On top of a pallet truck's sensor post a 3D lidar needs a firm, level seat. Take the post's axis as datum.

Below lies a steel tray, 116 mm square with 16 mm corners and 6 mm thick. Under that is the post, 50 x 40 mm, closed by a plug with M6 threads at x ±16, y 0. The part has to be held down through the tray into these.

Above stands the lidar: 0.5 kg, 15 W, with a foot of 96 mm. It has four M4 threads at (±26, ±26), reached from under the tray, beside the post. Nothing may stand proud under its foot. Its cable drops through the middle in a 16 mm rubber bush.

The truck works indoors and its top is in plain view. 300 a year.

The lidar's foot needs a flat, clean face, so I mill the seat from 6061 plate. Aluminium also spreads the lidar's 15 W.

It is 116 mm square with 16 mm corners, flush with the tray. A 9 mm chamfer runs round the top edge and leaves a flat of 98 mm, just enough for the 96 mm foot.

Two M6 screws go down through plate and tray into the post's plug. They are countersunk, because the foot covers them. Four 4.5 mm holes let the lidar's own screws come up from below, so the lidar can be changed without loosening the seat. The 16 mm centre hole holds the cable's bush.

The plate is 16 mm thick. With the tray that makes 22 mm, so 30 mm screws reach 8 mm into the lidar's threads.

The part in build123d (millimetres):

```python
"""Lidar plate."""

from functools import cache
from build123d import *

LIDAR_PLATE = 116
LIDAR_PLATE_T = 16
LIDAR_CORNER = 16
LIDAR_CHAMFER = 9
LIDAR_LEAD = 16
LIDAR_HOLES, PLUG_HOLES = [(x, y) for x in (-26, 26) for y in (-26, 26)], [(-16, 0), (16, 0)]
CLEAR = {3: 3.4, 4: 4.5, 5: 5.5, 6: 6.6, 8: 9, 10: 11, 12: 13.5}
CUT = Mode.SUBTRACT


def outline(points, mode=Mode.ADD):
    """A polygon; a third number rounds that corner."""
    with BuildSketch(mode=Mode.PRIVATE) as shape:
        Polygon(*[p[:2] for p in points], align=None)
        for p in points:
            if len(p) > 2 and p[2]:
                fillet(shape.vertices().sort_by_distance((p[0], p[1], 0))[0], p[2])
    add(shape.sketch, mode=mode)


def holes(points, d):
    with Locations(*points):
        Circle(d / 2, mode=CUT)


def spun(profile):
    """The solid that a half section (radius, z) gives about z."""
    with BuildPart(mode=Mode.PRIVATE) as body:
        with BuildSketch(Plane.XZ):
            outline(profile)
        revolve(axis=Axis.Z)
    return body.part


def sunk_tool(plane, points, profile):
    tool = spun(profile)
    with Locations(plane), Locations(*points):
        add(tool, mode=CUT)


def countersunk(plane, points, m, depth):
    """Through holes for ISO 10642 heads, 2.24 d across."""
    head, r = 1.12 * m, CLEAR[m] / 2
    sunk_tool(plane, points, [(0, 0), (head, 0), (r, r - head), (r, -depth), (0, -depth)])


def lying(z):
    return Plane.XY.offset(z)


@cache
def make_lidar_plate():
    with BuildPart() as p:
        with BuildSketch():
            RectangleRounded(LIDAR_PLATE, LIDAR_PLATE, LIDAR_CORNER)
            holes([(0, 0)], LIDAR_LEAD)
            holes(LIDAR_HOLES, CLEAR[4])
        extrude(amount=LIDAR_PLATE_T)
        chamfer(p.faces().sort_by(Axis.Z)[-1].outer_wire().edges(), LIDAR_CHAMFER)
        countersunk(lying(LIDAR_PLATE_T), PLUG_HOLES, 6, LIDAR_PLATE_T)
    return p.part


result = make_lidar_plate()
```
